We need a lid for a slot in the flank of a welding clamp's head. The slot is 75.5 × 9 mm with round ends, and its edge is chamfered 0.4 mm. A loose bronze roller runs in it, its outer end normally 1.4 mm below the flank. The lid keeps the roller in, the grease in and weld dust out. It must not stand above the flank, though screw heads may.

The head has two M2.5 threads on the slot's centre line, one 3 mm beyond its rear end and one 2.5 mm beyond its front end. Room on the flank is 90 × 19 mm, centred on the slot; neighbouring covers need its corners rounded to at least 6 mm. The only load is the roller's light rub. Each clamp has two slots, so 2,000 lids a year.

Nothing but a drifting roller pushes on this lid, so 1 mm DC01 sheet is enough. It lies in a recess of the same depth, level with the flank, and its inner face leaves the roller 0.4 mm to drift before it rubs.

The outline is 87.5 × 17 mm. That overlaps the slot by 6 mm at each end and 4 mm along each side, well past the chamfer. Corners of 7 mm radius keep clear of the neighbouring covers.

Two 2.9 mm holes, 81 mm apart, take the M2.5 screws beyond the slot's ends. The blank is flat and its two faces are alike, so it is laser-cut, deburred and blackened with no bending, and one piece serves both flanks. Its ends differ: the hole 3 mm from its end goes to the rear, the one 3.5 mm from its end to the front.

The model, in FreeCAD:

```python
"""Slot cover. x runs forward from the head's rear face, with the slot from x = 20 to 95.5; z is measured from the slot's centre line."""

import FreeCAD as App
import Part
from FreeCAD import Vector

CLEARANCE = {2: 2.4, 2.5: 2.9, 3: 3.4, 5: 5.5, 6: 6.6, 8: 9}
COVER_T = 1
SLOT_COVER = [(14, -8.5, 7), (101.5, -8.5, 7), (101.5, 8.5, 7), (14, 8.5, 7)]
SLOT_COVER_SCREWS = [(17, 0), (98, 0)]

corners = SLOT_COVER
screws = SLOT_COVER_SCREWS

x0, z0, radius = corners[0]
x1, z1, _ = corners[2]

plate = Part.makeBox(x1 - x0, COVER_T, z1 - z0, Vector(x0, -COVER_T, z0))
plate = plate.makeFillet(radius, [e for e in plate.Edges if e.BoundBox.YLength > COVER_T / 2])
for x, z in screws:
    plate = plate.cut(Part.makeCylinder(CLEARANCE[2.5] / 2, COVER_T, Vector(x, 0, z), Vector(0, -1, 0)))

result = plate
Part.show(result)
```
